- Fixed base of an outer-rotor fan: carries stator and bearings, houses the wiring. z from the host's plate; x towards the cable.
- Host: four M6 at 45° on a 125 circle, entering 12; nothing below z 0.
- Stator core: bore 38, z 66 to 131, pressed on.
- Bearings, outer rings sliding: 32 outside, z 122 to 131, on a 1.6 spring washer; 28 outside, z 37 to 45, with DIN 472 circlip and 4 mm cap below.
- Turning skirt: inside radius 50.5 at its lower edge, z 41.5, narrowing to 50 at z 53.
- Cover: gasket 100 to 108 across at z 13; four M4 at radius 60, from 67.5°.
- Terminal strip: M2.5 at y ±24, z 27. Earth: M4 at y 40, z 21.
- Lead bush: hole 12 at x −33, panel up to 4. Gland: M16 × 1.5 at x 58, z 24.5.
- 4 Nm reaction, 36 N rotor; condensate, any attitude.
- 20,000 a year.

Feet, box, floor and bearing tube have to stay true to each other, so they are one A380 die casting. The gland's hole is drilled and tapped afterwards. The back is turned first, then the tube from the turned brim.

The tube's cored bore widens with draft from 24.4 to 26.6 mm, which leaves a wall of 5.8 to 6.7 mm under the press seat. The knurled press seat, 38.03 across, ends at z 118. Above it the tube is 0.4 smaller, so the press fit does not squeeze the 2.8 mm wall round the upper bearing. The lower bearing sits against a shoulder at z 45, with the circlip groove below it.

The floor is 3.5 thick, which suits the bush, and has six ribs. A lip rises 12 mm inside the turning skirt with a gap of about 0.7. Four 3.5 mm slots drain it, and a 4 mm dam guards the leads' hole.

The model, in CadQuery:

```python
"""Stator flange."""

import math
import cadquery as cq

CORE_TOP_Z = 20
HUB_Z = 22
STOCK, LEAD_IN = 0.5, 0.5  # on cast faces that are machined, and at the mouths of their seats
STACK = 65
STATOR_BORE = 38
STATOR_SEAT, STATOR_SEAT_L = STATOR_BORE + 0.03, 52  # knurled press fit, which ends under the main bearing
MOUNT_CIRCLE, MOUNT_ANGLE, MOUNT_BOSS, MOUNT_THREAD, DRILL_PAST = 125, 45, 13, 12, 3  # four M6
BASE_R, BRIM_T, BOSS_H, BRIM_GAP = 68.5, 4, 9, 32
FLOOR_Z, FLOOR_T, FLOOR_RIBS, FLOOR_RIB_T, RIB_Z = 36, 3.5, 6, 3, 27
LABYRINTH_R, LABYRINTH_Z, DRAIN_SLOTS, DRAIN_SLOT_W = 49.5, 51.5, 4, 3.5
STACK_Z, TUBE_BORE, WAIST_Z = 66, 24, 60  # the tube's two cores meet at WAIST_Z
MAIN_BEARING, REAR_BEARING = (15, 32, 9), (12, 28, 8)  # ISO 15 bearings 6002 and 6001: bore, outside, width
UPPER_SEAT, LOWER_SEAT = MAIN_BEARING[1] + 0.01, REAR_BEARING[1] + 0.01  # ISO 286 H7: both outer rings slide in
LOWER_BEARING_Z = 37
WAVE_H = 1.6
COLLAR_H = 2
BORE_GROOVE_D, BORE_GROOVE_W, BORE_CIRCLIP_T = 29.4, 1.3, 1.2  # DIN 472 28 x 1.2
BOX_R, BOX_WALL, BOX_DRAFT, RIM_Z = 54, 3.5, 1.5, 13
EAR_R = 60
EAR_ANGLE = 67.5
EAR_D = 10
GLAND_Z, GLAND_X, GLAND_PAD, GLAND_THREAD = 24.5, 58, 25, 16  # EN 62444 M16 x 1.5
LEAD_AT = (-33, 0)
LEAD_HOLE = 12
LEAD_DAM = (20, 15, 4)
EARTH_R, EARTH_ANGLE, EARTH_Z, EARTH_BOSS, EARTH_THREAD = 40, 90, 21, 9, 10  # past the strip's end, clear of its wires; the face is left unpainted
POLES = 8
POLE_PITCH = 8
STRIP_BOSS = 6
STRIP_THREAD = 7
SEAT_LEVEL = STACK_Z + STACK - CORE_TOP_Z
TUBE_Z = SEAT_LEVEL + HUB_Z - COLLAR_H
LOWER_SHOULDER_Z, UPPER_SHOULDER_Z = LOWER_BEARING_Z + REAR_BEARING[2], TUBE_Z - MAIN_BEARING[2] - WAVE_H


def polar(r, angle, z=0):
    return cq.Vector(r * math.cos(math.radians(angle)), r * math.sin(math.radians(angle)), z)


def turned(corners):
    """A solid of revolution from corners (r, z), or (r, z, radius) where they are rounded."""
    points = [c[:2] for c in corners]
    section = cq.Sketch().polygon(points + points[:1])
    for r, z, radius in [c for c in corners if len(c) == 3]:
        section = section.reset().vertices(cq.selectors.NearestToPointSelector((r, z, 0))).fillet(radius)
    return cq.Workplane("XZ").placeSketch(section.reset()).revolve(360, (0, 0, 0), (0, 1, 0))


def cones(places, low, high, height):
    """Upright cones that stand on the places, with their radii below and above."""
    return cq.Workplane("XY").pushPoints(places).eachpoint(cq.Solid.makeCone(low, high, height))


FLOOR_TOP = FLOOR_Z + FLOOR_T
MOUNT_HOLES = [polar(MOUNT_CIRCLE / 2, MOUNT_ANGLE + 90 * i) for i in range(4)]
EAR_HOLES = [polar(EAR_R, EAR_ANGLE + 90 * i, RIM_Z) for i in range(4)]
STRIP_HOLES = [cq.Vector(0, side * (POLES / 2 - 1) * POLE_PITCH, RIB_Z) for side in (-1, 1)]
EARTH_HOLE = polar(EARTH_R, EARTH_ANGLE, EARTH_Z)
FLANGE_THREADS = [  # places, thread, drill, depth
    (MOUNT_HOLES, 6, 5, MOUNT_THREAD), (EAR_HOLES, 4, 3.3, BOSS_H + 2), ([EARTH_HOLE], 4, 3.3, EARTH_THREAD), (STRIP_HOLES, 2.5, 2.05, STRIP_THREAD),
]
GLAND_PLACE = cq.Plane(
    origin=(GLAND_X - (GLAND_Z - RIM_Z) * math.tan(math.radians(BOX_DRAFT)), 0, GLAND_Z),
    xDir=(0, 1, 0),
    normal=(math.cos(math.radians(BOX_DRAFT)), 0, math.sin(math.radians(BOX_DRAFT))),
)
GLAND_DEPTH = GLAND_X - BOX_R + BOX_WALL + 4
BORE_GROOVE_Z = LOWER_BEARING_Z - BORE_CIRCLIP_T - 0.05


def box_room():
    """The connection box's hollow, round the ribs and bosses under the floor."""
    inner, boss = BOX_R - BOX_WALL, STATOR_BORE / 2 - 1
    ribs = (
        cq.Workplane("XY", origin=(0, 0, RIB_Z))
        .polarArray(boss - 5 + BOX_R / 2, EARTH_ANGLE, 360, FLOOR_RIBS)
        .rect(BOX_R, FLOOR_RIB_T)
        .extrude(FLOOR_Z - RIB_Z + 1, taper=-2)
    )
    return (
        turned([(0, RIM_Z), (inner, RIM_Z), (inner - 0.8, FLOOR_Z, 1), (boss + 0.4, FLOOR_Z, 1), (boss, RIB_Z), (0, RIB_Z)])
        .cut(ribs)
        .edges("%LINE")
        .filter(lambda e: abs(e.Center().z - RIB_Z) < 0.01)  # the ribs' lower edges
        .fillet(0.6)
        .cut(cones([EARTH_HOLE], EARTH_BOSS / 2, EARTH_BOSS / 2 + 0.5, FLOOR_Z - EARTH_Z))
        .cut(cones(STRIP_HOLES, STRIP_BOSS / 2, STRIP_BOSS / 2 + 0.5, FLOOR_Z - RIB_Z))
    )


def gland_pad():
    foot, top = RIM_Z - GLAND_Z, GLAND_PAD / 2 - 0.5
    outline = (
        cq.Workplane(GLAND_PLACE)
        .polyline([(-GLAND_PAD / 2, foot - 1), (GLAND_PAD / 2, foot - 1), (top - 0.2, top), (0.2 - top, top)])
        .close()
    )
    face = cq.Face.makeFromWires(outline.val().fillet2D(top - 2, outline.vertices(">Z").vals()))
    pad = cq.Solid.extrudeLinear(face, cq.Vector(-GLAND_DEPTH, 0, 0))
    below = cq.Workplane("XY").box(2 * BASE_R, 2 * BASE_R, RIM_Z, centered=(True, True, False))
    return cq.Workplane(obj=pad).cut(below)


def flange_casting():
    bore, rear, main, tube = TUBE_BORE / 2, LOWER_SEAT / 2, UPPER_SEAT / 2, STATOR_BORE / 2
    lower, upper = LOWER_SHOULDER_Z - STOCK, UPPER_SHOULDER_Z + STOCK
    box = [(0, RIM_Z), (BOX_R, RIM_Z), (BOX_R - 0.8, FLOOR_TOP)]
    labyrinth = [(LABYRINTH_R + 0.3, FLOOR_TOP, 0.8), (LABYRINTH_R - 0.1, LABYRINTH_Z), (LABYRINTH_R - 2.1, LABYRINTH_Z), (LABYRINTH_R - 2.7, FLOOR_TOP, 1)]
    outside = [(tube + 1.9, FLOOR_TOP, 1), (tube + 1.45, STACK_Z + STOCK), (tube + 1, STACK_Z + STOCK), (tube + 0.25, TUBE_Z + STOCK)]
    upper_core = [(main - 0.3, TUBE_Z + STOCK), (main - 0.8, upper, 0.5), (bore + 1.3, upper), (bore + 0.2, WAIST_Z + 1, 0.8), (0, WAIST_Z + 1)]
    lower_core = [(0, RIB_Z), (rear - 0.25, RIB_Z), (rear - 0.7, lower, 0.3), (bore + 0.6, lower), (bore + 0.2, WAIST_Z - 1, 0.8), (0, WAIST_Z - 1)]
    brim = [(BOX_R - 1, RIM_Z), (BASE_R + STOCK, RIM_Z), (BASE_R + 0.3, RIM_Z + BRIM_T), (BOX_R, RIM_Z + BRIM_T, 1.5), (BOX_R - 1, RIM_Z + 2 * BRIM_T)]

    # the brim is open at the gland
    gap = cq.Workplane("XY", origin=(BASE_R, 0, RIM_Z)).box(BASE_R, BRIM_GAP, 2 * BRIM_T, centered=(True, True, False))
    flange = turned(brim).cut(gap).union(turned(box + labyrinth + outside + upper_core))

    # bosses over the feet and for the cover's screws
    for r, angle, d in ((MOUNT_CIRCLE / 2, MOUNT_ANGLE, MOUNT_BOSS - 1), (EAR_R, EAR_ANGLE, EAR_D)):
        bosses = (
            cq.Workplane("XY", origin=(0, 0, RIM_Z))
            .polarArray(r - d / 2, angle, 360, 4)
            .slot2D(2 * d, d)
            .extrude(BOSS_H, taper=2)
        )
        flange = flange.union(bosses)

    feet = [hole - cq.Vector(0, 0, STOCK) for hole in MOUNT_HOLES]
    flange = flange.union(cones(feet, MOUNT_BOSS / 2 - 0.5, MOUNT_BOSS / 2, RIM_Z + STOCK))
    # cored down to the threads
    cored = [hole + cq.Vector(0, 0, MOUNT_THREAD) for hole in MOUNT_HOLES]
    flange = flange.cut(cones(cored, 2.6, 3, RIM_Z + BOSS_H - MOUNT_THREAD))

    flange = flange.union(gland_pad()).cut(box_room()).cut(turned(lower_core))

    # a dam keeps condensate from the leads' hole
    dam = [(*LEAD_AT, FLOOR_TOP)]
    flange = flange.union(cones(dam, LEAD_DAM[0] / 2, LEAD_DAM[0] / 2 - 0.3, LEAD_DAM[2]))
    flange = flange.cut(cones(dam, LEAD_DAM[1] / 2, LEAD_DAM[1] / 2 + 0.3, LEAD_DAM[2]))

    # condensate leaves through the labyrinth's lip
    drains = (
        cq.Workplane("XY", origin=(0, 0, FLOOR_TOP))
        .polarArray(LABYRINTH_R - 1, 45, 360, DRAIN_SLOTS)
        .rect(7, DRAIN_SLOT_W)
        .extrude(LABYRINTH_Z - FLOOR_TOP, taper=-3)
    )
    flange = flange.cut(drains)

    for holes, _, drill, depth in FLANGE_THREADS[:3]:  # cored leads for the drills
        leads = [hole - cq.Vector(0, 0, STOCK) for hole in holes]
        flange = flange.cut(cones(leads, drill / 2 - 0.15, drill / 2 - 0.6, min(depth, BOSS_H) - 0.5))
    return flange


bore, rear, main, tube, seat_top = TUBE_BORE / 2, LOWER_SEAT / 2, UPPER_SEAT / 2, STATOR_SEAT / 2, STACK_Z + STATOR_SEAT_L
back = [(bore, LOWER_SHOULDER_Z), (rear, LOWER_SHOULDER_Z), (rear, RIB_Z + LEAD_IN), (rear + LEAD_IN, RIB_Z), (rear + LEAD_IN, 0), (BASE_R, 0), (BASE_R, STACK_Z)]
front = [(tube, STACK_Z), (tube, seat_top), (tube - 0.2, seat_top + 1.5), (tube - 0.2, TUBE_Z), (main + LEAD_IN, TUBE_Z), (main, TUBE_Z - LEAD_IN), (main, UPPER_SHOULDER_Z), (bore, UPPER_SHOULDER_Z)]
flange = flange_casting().intersect(turned(back + front))  # the turned faces
flange = flange.cut(cq.Workplane("XY", origin=(0, 0, BORE_GROOVE_Z)).circle(BORE_GROOVE_D / 2).extrude(BORE_GROOVE_W))
for holes, thread, drill, depth in FLANGE_THREADS:
    flange = flange.cut(cq.Workplane("XY").pushPoints(holes).circle(thread / 2).extrude(depth))
    flange = flange.cut(cq.Workplane("XY").pushPoints(holes).circle(drill / 2).extrude(depth + DRILL_PAST))
flange = flange.cut(cq.Workplane("XY").pushPoints([LEAD_AT]).circle(LEAD_HOLE / 2).extrude(STACK_Z))
flange = flange.cut(cq.Workplane(GLAND_PLACE).circle(GLAND_THREAD / 2).extrude(-GLAND_DEPTH))

result = flange
```
